Two of these carry the length of a flat rail cart's deck, one on each side.
1. Length: it fits between the end beams' flanges, 3,860.3 mm apart.
2. Height: the deck plate lies on its top, and the frame's other beams are 171.45 high with their undersides level.
3. Position: centred 810 from the cart's middle. A wheel's outer face comes to 730, and the side beam's flanges begin at 930.
4. Cross members butt against its inner side, and plates that carry the deck's edge against its outer side.
5. Load: up to 55 kN midway between axles 2.6 m apart. A foot of 24.5 kN may also stand 140 outboard of its centreline.
6. A 7 mm cable has to run from end to end, protected.
7. Yearly need: 200.

The beam bends, and it is also twisted whenever a foot stands outboard. That twist is 24.5 kN x 0.14 m = 3.4 kN m, which an open channel resists poorly. I therefore take a closed box, 101.6 x 171.45 mm with 6.35 mm walls. The twist then costs only about 17 MPa of shear.

Bending decides the steel. 55 kN x 2.6 m/4 = 36 kN m on 143 cm³ gives 250 MPa. S235 would yield, so the beam is S355. The deck and side beams will help, but I don't count on them.

At 101.6 mm wide it leaves 29 mm to the wheel's face and about 69 mm to the side beam's flanges, room for a torch. The flat sides suit the webs of the butting cross members. Their 7.94 mm flanges meet the rounded corners instead, where the gap grows from 0.9 mm to 12.7 mm at the top and bottom faces, so weld has to fill it flush. The hollow protects the cable. The section isn't a standard size: the nearest standard boxes of that width are 152.4 and 177.8 mm high. It has to be formed to order, about 19 t a year, and is then sawn square to length, with no holes in the walls.

The part in CadQuery (millimetres):

```python
"""Main beam."""

import cadquery as cq

LENGTH = 4000
BEAM_H = 171.45
CHANNEL_LEG = 69.85
BOX_BEAM_W = 101.6
BOX_BEAM_T = 6.35
BOX_BEAM_R = 12.7
MAIN_BEAM_L = LENGTH - 2 * CHANNEL_LEG

profile = (
    cq.Sketch()
    .rect(BOX_BEAM_W, BEAM_H)
    .vertices()
    .fillet(BOX_BEAM_R)
)
bore = (
    cq.Sketch()
    .rect(BOX_BEAM_W - 2 * BOX_BEAM_T, BEAM_H - 2 * BOX_BEAM_T)
    .vertices()
    .fillet(BOX_BEAM_R - BOX_BEAM_T)
)

beam = cq.Workplane("XZ").placeSketch(profile).extrude(MAIN_BEAM_L / 2, both=True)
cavity = cq.Workplane("XZ").placeSketch(bore).extrude(MAIN_BEAM_L / 2, both=True)

result = beam.cut(cavity)
```
